In a camera head, a motor's pinion is too far from the gear it has to turn. This gear bridges the gap. Datum: the gears' inner face.
- Pinion: brass, 18 teeth, axis 24.0 away. Driven gear: brass, 50 teeth, axis 36.8 away. Both are module 0.8, 20 degrees, 4 wide.
- It turns on a fixed, hardened 4 mm pin, which ends 4.2 above the datum with a 0.4 chamfer.
- A wall stands 2.0 below the datum and a cover 4.5 above it. They alone keep the gear in place.
- A clutch limits the pinion to 0.38 N m, in either direction.
- Slow and intermittent, lightly greased, in a sealed housing that is seldom opened.
- 200 a year.

The two distances fix the gear at 42 teeth: 2 x 24.0 / 0.8 - 18, and the same from the other side.

The clutch's limit puts 0.38 / 0.0072 = 53 N on a tooth, about 42 MPa at the root. Acetal bears that for the short moments when the clutch slips. It also runs straight on the steel pin, so no bush is needed. The blank is turned and the teeth are hobbed, with no mould to pay for.

A 9 mm hub reaches from 1.8 below the datum to 4.3 above it. That leaves 0.4 of end play between wall and cover, and only the hub can rub, never the teeth. Up to the pin's chamfer, 5.6 of that length bears, and there the two tooth loads together press at about 5 MPa. The bore is 4.1, which gives the plastic running room.

The model, in build123d:

```python
"""Swing idler."""

import functools
from math import acos, cos, pi, radians, sin, tan
from build123d import *

X = Vector(1, 0, 0)
Z = Vector(0, 0, 1)
FINE_MODULE = 0.8
HEAD_IDLER = 42
FINE_W = 4
FINE_BACKLASH = 0.08
FORK_X = 41
SMALL_DOWEL = 4
SWING_GEAR_X = 43


def on_top(way, z, points):
    return [Plane((a, b, z), x_dir=X, z_dir=Z * way).location for a, b in points]


def outline(*corners):
    """A face from corners (a, b) or (a, b, radius)."""
    points, ends, edges = [Vector(*c[:2]) for c in corners], [], []
    for k, (p, corner) in enumerate(zip(points, corners)):
        back, on = (points[k - 1] - p).normalized(), (points[(k + 1) % len(points)] - p).normalized()
        radius, half = corner[2] if len(corner) > 2 else 0, acos(max(-1, back.dot(on))) / 2
        reach = radius / tan(half)
        ends.append((p + back * reach, p + (back + on).normalized() * (radius / sin(half) - radius) if radius else None, p + on * reach))
    for k, (start, middle, end) in enumerate(ends):
        if (start - ends[k - 1][2]).length > 1e-6:
            edges.append(Edge.make_line(ends[k - 1][2], start))
        if middle is not None:
            edges.append(Edge.make_three_point_arc(start, middle, end))
    face = Face(Wire(edges))
    return face if face.normal_at().Z > 0 else -face


@functools.cache
def turned(*profile):
    """A solid of revolution about z from corners (r, z) or (r, z, radius)."""
    with BuildPart() as body:
        with BuildSketch(Plane.XZ):
            add(outline(*profile))
        revolve(axis=Axis.Z)
    return body.part


def tube(bore, outside, z0, z1, edge=0.0):
    r, s = bore / 2, outside / 2
    if not edge:
        return turned((r, z0), (s, z0), (s, z1), (r, z1))
    return turned((r + edge, z0), (s - edge, z0), (s, z0 + edge), (s, z1 - edge), (s - edge, z1), (r + edge, z1), (r, z1 - edge), (r, z0 + edge))


def cut(tool, places):
    with Locations(*places):
        add(tool, mode=Mode.SUBTRACT)


def holes(places, d, depth):
    cut(tube(0, d, -depth, 0), places)


def flank(module, teeth, backlash, radius=None):
    """Half a tooth as (radius, angle from its middle): involute at 20 degrees, with the hob's root fillet."""
    pitch = radius or module * teeth / 2
    base, root, tip = pitch * cos(radians(20)), pitch - 1.25 * module, pitch + module
    roll = lambda r: tan(acos(min(1, base / r))) - acos(min(1, base / r))
    angle = lambda r: pi / 2 / teeth - backlash / 2 / pitch + roll(pitch) - roll(r)
    low = root + 0.4 * module
    foot = [(root, min(angle(low) + 0.3 * module / root, 0.97 * pi / teeth)), (root + 0.12 * module, angle(low) + 0.11 * module / root)]
    return foot + [(r, angle(r)) for r in (low + (tip - low) * k / 4 for k in range(5))]


def gear_face(module, teeth, backlash, radius=None):
    """A spur gear's outline, with a tooth on +x."""
    half, edges = flank(module, teeth, backlash, radius), []
    at = lambda r, a: Vector(r * cos(a), r * sin(a))
    for k in range(teeth):
        middle, step = 2 * pi * k / teeth, 2 * pi / teeth
        up, down = [at(r, middle - a) for r, a in half], [at(r, middle + a) for r, a in half[::-1]]
        edges += [Edge.make_three_point_arc(*up[:3]), Edge.make_spline(up[2:]), Edge.make_three_point_arc(up[-1], at(half[-1][0], middle), down[0]),
                  Edge.make_spline(down[:-2]), Edge.make_three_point_arc(*down[-3:]),
                  Edge.make_three_point_arc(down[-1], at(half[0][0], middle + step / 2), at(half[0][0], middle + step - half[0][1]))]
    return Face(Wire(edges))


def fine_gear(teeth):
    with BuildPart() as gear:
        with BuildSketch():
            add(gear_face(FINE_MODULE, teeth, FINE_BACKLASH))
        extrude(amount=FINE_W)
    return gear.part


with BuildPart() as gear:
    add(fine_gear(HEAD_IDLER))
    add(tube(0, 9, FORK_X - SWING_GEAR_X + 0.2, FINE_W + 0.3))
    holes(on_top(1, FINE_W + 0.3, [(0, 0)]), SMALL_DOWEL + 0.1, 2 * FINE_W)

result = gear.part
```
